A 5 kg cylindrical housing lies fore and aft over the floor of a subsea camera frame, and needs something to sit on. Distances run from the frame's middle, back positive; heights from the top of the base bar.

- Front floor pipe: 6061, 42.4 mm across, axis at -258.3 and 12.7 below.
- Base bar: 6061, flat on top from 29.9 to 106.1.
- Housing: underside 17 mm up, centre of mass at -70.
- Two saddles under it, at -212 and 0, each with two M5 screws from below, 24 mm apart across.
- Two 9 mm straps, at -70 and 18, pass round the housing and your part.
- A cable clip hangs underneath at -217, on the centreline, by an M4 screw.

Take 10 g for a knock on deck, so 490 N. It lives in sea water. Six a year.

The part bridges 271 mm, from the pipe to the front edge of the bar. I saw it from 40 x 6 mm 6061-T6 flat, which welds to a 6061 frame without a dissimilar metal.

At 12.7 mm above its axis the pipe's flank is 17.0 mm behind the axis line, so a square end at -241.3 meets it without a cope. The other end runs to the back of the bar, at 106.1, for a long weld. The length is 347.4 mm.

If a knock drives the housing down, and the ends are taken as free to turn, the worst bending is at the rear saddle: 310 N x 30 mm = 9.3 N m. With two 5.5 mm holes taken out, the section is 29 x 6² / 6 = 174 mm³, so the stress is 53 MPa.

A knock that throws the housing up is worse, because the strap at -70 then pulls with the whole 490 N: 490 x 171.3 x 99.9 / 271.2 = 30.9 N m. The section there is whole, 40 x 6² / 6 = 240 mm³, so the stress is 129 MPa, against a yield of about 275 MPa for T6.

The welds do hold the ends, and can bring up to 490 x 171.3 x (271.2² - 171.3²) / (2 x 271.2²) = 25.2 N m to the bar's front edge. That is 105 MPa, in metal that welding softens to a yield of about 110 MPa. It holds, with almost nothing to spare.

The 40 mm width leaves 5 mm of metal outside the M5 holes, and is narrow enough for the straps to draw the housing down. The 6 mm thickness gives the clip's M4 hole a full 1.5 diameters of thread.

The model, in CadQuery:

```python
"""Relay bearer. z runs back from the frame's middle, y up from the top of the base bar."""

import math
import cadquery as cq

CAGE_DEPTH = 559
PIPE_D = 42.4
HALF_Y = (CAGE_DEPTH - PIPE_D) / 2
BAR_W = 76.2
BAR_H = 25.4
BAR_Y = 68
PIPE_FLANK = math.sqrt((PIPE_D / 2) ** 2 - (BAR_H / 2) ** 2)  # where the bar's top meets a pipe
CLIP_SCREW = 11
LEAD_Y = -228
DECK_T = 6
DECK_FRONT, DECK_BACK = -HALF_Y + PIPE_FLANK, BAR_Y + BAR_W / 2
BEARER_W = 40

RELAY_LENGTH = 300
RELAY_MOUTH = 14  # depth of the mouth
RELAY_SCREW_AT = round(0.6 * RELAY_MOUTH)
RELAY_BACK = 80
RELAY_PIN_AT = RELAY_LENGTH - RELAY_SCREW_AT
RELAY_SADDLES = (RELAY_BACK - RELAY_PIN_AT, 0)
SADDLE_SCREWS = 12
CLEARANCE = {3: 3.4, 4: 4.5, 5: 5.5, 6: 6.6, 8: 9, 10: 11}

CLIP_THREAD = 4
CLIP_HOLE = (0, LEAD_Y + CLIP_SCREW)
RELAY_BEARER_HOLES = [(side * SADDLE_SCREWS, y) for y in RELAY_SADDLES for side in (-1, 1)]

result = (
    cq.Workplane("XZ")
    .moveTo(0, (DECK_FRONT + DECK_BACK) / 2)
    .rect(BEARER_W, DECK_BACK - DECK_FRONT)
    .extrude(-DECK_T)
    .pushPoints(RELAY_BEARER_HOLES)
    .hole(CLEARANCE[5])
    .pushPoints([CLIP_HOLE])
    .hole(CLIP_THREAD)
)
```
